- One of four posts that keep a robot's lifting deck level through a 60 mm stroke.
- Datum: top face of the carriage bar below, with the deck lowered.
- Bar: a recess 16.1 mm wide and 2 mm deep takes the lower end, with a 6.6 mm hole through its middle.
- Deck plate: rests on the upper end at height 139, also with a 6.6 mm hole.
- Ball bush: for a 16 mm h6 shaft, fixed from height 66 to 136. Its balls must stay on full-diameter shaft at both ends of travel.
- Load: 100 N along the axis, and about 6 N m of bending when the robot brakes, because the load stands high above the bush.
- Dusty indoor air; the bush has wipers.
- 800 a year.

Balls rolling on a soft shaft would groove it, so I start from hardened and ground 16 mm h6 shafting and leave its surface alone. Only the ends are worked: faced, chamfered 0.5 mm and tapped M6 in the softer core.

The length is 139 + 2 = 141 mm, which seats the shaft in the bar's recess and brings it up to the deck. Lowered, it stands 3 mm above the bush. Raised by 60 mm, the bar stops 6 mm under the bush. The bush is thus on full-diameter shaft throughout.

Bending hardly matters: 6 N m gives about 15 MPa in a 16 mm bar.

Each thread is 15 mm deep. The screws pull deck and bar against square end faces, so nothing needs adjusting.

CAD program (build123d, mm):

```python
"""Guide shaft. Hardened and ground shafting, 16 h6.

z = 0 is the lower end, 2 below the bar's top face; DECK_Z and BAR_Z are heights above the floor, with the deck lowered.
"""

from build123d import *

LOW = (Align.CENTER, Align.CENTER, Align.MIN)
CORE = {3: 2.5, 4: 3.3, 5: 4.2, 6: 5, 8: 6.8}  # tap drills
LEAD = 0.5  # lead-in chamfer
DECK_Z = 281
BAR_Z = 127
BAR_H = 15
BAR_SEAT = 2
BAR_TOP = BAR_Z + BAR_H
ROD_D, ROD_THREAD, ROD_L = 16, 15, DECK_Z - BAR_TOP + BAR_SEAT


def tapped(d, depth=None, drill=None):
    """A tapped hole at the current locations: the thread at its major diameter, then the rest of the drilled core."""
    Hole(d / 2, depth)
    if drill:
        Hole(CORE[d] / 2, drill)


with BuildPart() as shaft:
    Cylinder(ROD_D / 2, ROD_L, align=LOW)
    chamfer(shaft.edges().filter_by(GeomType.CIRCLE), LEAD)
    with Locations((0, 0, ROD_L), Rot(180, 0, 0)):
        tapped(6, ROD_THREAD, ROD_THREAD + 4)

result = shaft.part
```
